A chilled mix hopper has an agitator and a level probe that hang in from above. They need a carrier that staff can lift out for washing. Datum: the hopper's middle, on top of its rim; x right, y to the rear.
- The hopper is open between y = -123 and 123. Its rim has M4 threads at (0, -138) and (0, 138), for hand screws, and ends at y = ±151.
- Lids close the rest of the hopper; their edges stand at x = -35.5 and 33.
- Agitator motor: shaft at (0, 35), pointing down, with a 12 mm boss. Its 37 mm gearbox is centred at (0, 42), with six M3 threads on a 31 mm circle, 60° apart, the rearmost at (0, 57.5). Peak torque 2 N m; with paddle about 0.5 kg.
- The paddle sweeps 140 mm.
- Level probe: 4 mm rod, M6 thread, 165 mm deep.
- A pump hangs at x > 38, y from -118 to -34.
- Food contact; 300 a year.

The carrier also has to close the gap between two lids. So it is a flat strip, 66.5 mm wide and 302 mm long, to the rim's outer edges. It reaches from x = -34.5 to 32, which leaves 1 mm to each lid. The lids' edges don't lie evenly about the screws: a strip centred there, 64 mm wide, would leave a slot of 3.5 mm to the left lid, through which dirt can fall into the mix. I cut it from 3 mm stainless 304 by laser; a flat plate has no folds for milk to dry in.

3 mm is enough. The motor's 2 N m over 276 mm between the screws is about 7 N at each, and half a kilogram hardly bends it. The thickness also gives the probe's M6 thread three turns, tapped in the plate.

The motor's boss gets a 12.3 mm hole, which centres it, and three of its threads get 3.4 mm holes. Three screws hold 2 N m easily.

The probe goes to (0, -100). There it is 135 mm from the shaft, well outside the paddle's 70 mm sweep, and its rod clears the hopper's wall by 21 mm and the pump by 36 mm. Two 4.5 mm holes take the hand screws.

CAD program (build123d, mm):

```python
"""Hopper bridge."""

from build123d import *

DOWN = (0, 0, -1)
RIGHT = (1, 0, 0)
CUT = Mode.SUBTRACT
CLEAR = {3: 3.4, 4: 4.5, 5: 5.5, 6: 6.6, 8: 9}  # clearance holes by thread
CASING = (502, 302, 206)
GEARED_OFF = 7  # shaft from the gearbox's middle
GEARED_BOSS = 12  # boss round the shaft, diameter
GEARED_RING = 31  # circle of the six M3 threads, diameter


def on(point, z_dir, x_dir=None):
    return Location(Plane(point, x_dir=x_dir, z_dir=z_dir))


def rod(d, way, length, points, mode=Mode.ADD):
    with Locations(*[on(p, way) for p in points]):
        Cylinder(d / 2, length, align=(Align.CENTER, Align.CENTER, Align.MIN), mode=mode)


def drill(d, way, depth, points):
    rod(d, way, depth, points, CUT)


def discs(d, points, mode=Mode.ADD):
    with Locations(*points):
        Circle(d / 2, mode=mode)


def holes(d, points):
    discs(d, points, CUT)


def motor_holes(place):
    """Three of the gear motor's six M3 threads."""
    return [(place * Pos(0, -GEARED_OFF) * Rot(0, 0, turn) * Pos(GEARED_RING / 2, 0)).position for turn in (30, 150, 270)]


def motor_seat(place, t):
    """Holes for a gear motor's boss and screws in a wall of thickness t."""
    way = Plane(place).z_dir
    drill(GEARED_BOSS + 0.3, way, t, [place.position])
    drill(CLEAR[3], way, t, motor_holes(place))


STIR_MOTOR = on((0, 35, 3), DOWN, RIGHT)
BRIDGE_SCREWS = [(0, -138), (0, 138)]
PROBE_Y = -100
STRIP_X = (-34.5, 32)  # 1 short of each lid

with BuildPart() as bridge:
    with BuildSketch():
        with Locations((sum(STRIP_X) / 2, 0)):
            RectangleRounded(STRIP_X[1] - STRIP_X[0], CASING[1], 4)
        holes(CLEAR[4], BRIDGE_SCREWS)
        holes(6, [(0, PROBE_Y)])
    extrude(amount=3)
    motor_seat(STIR_MOTOR, 3)

result = bridge.part
```
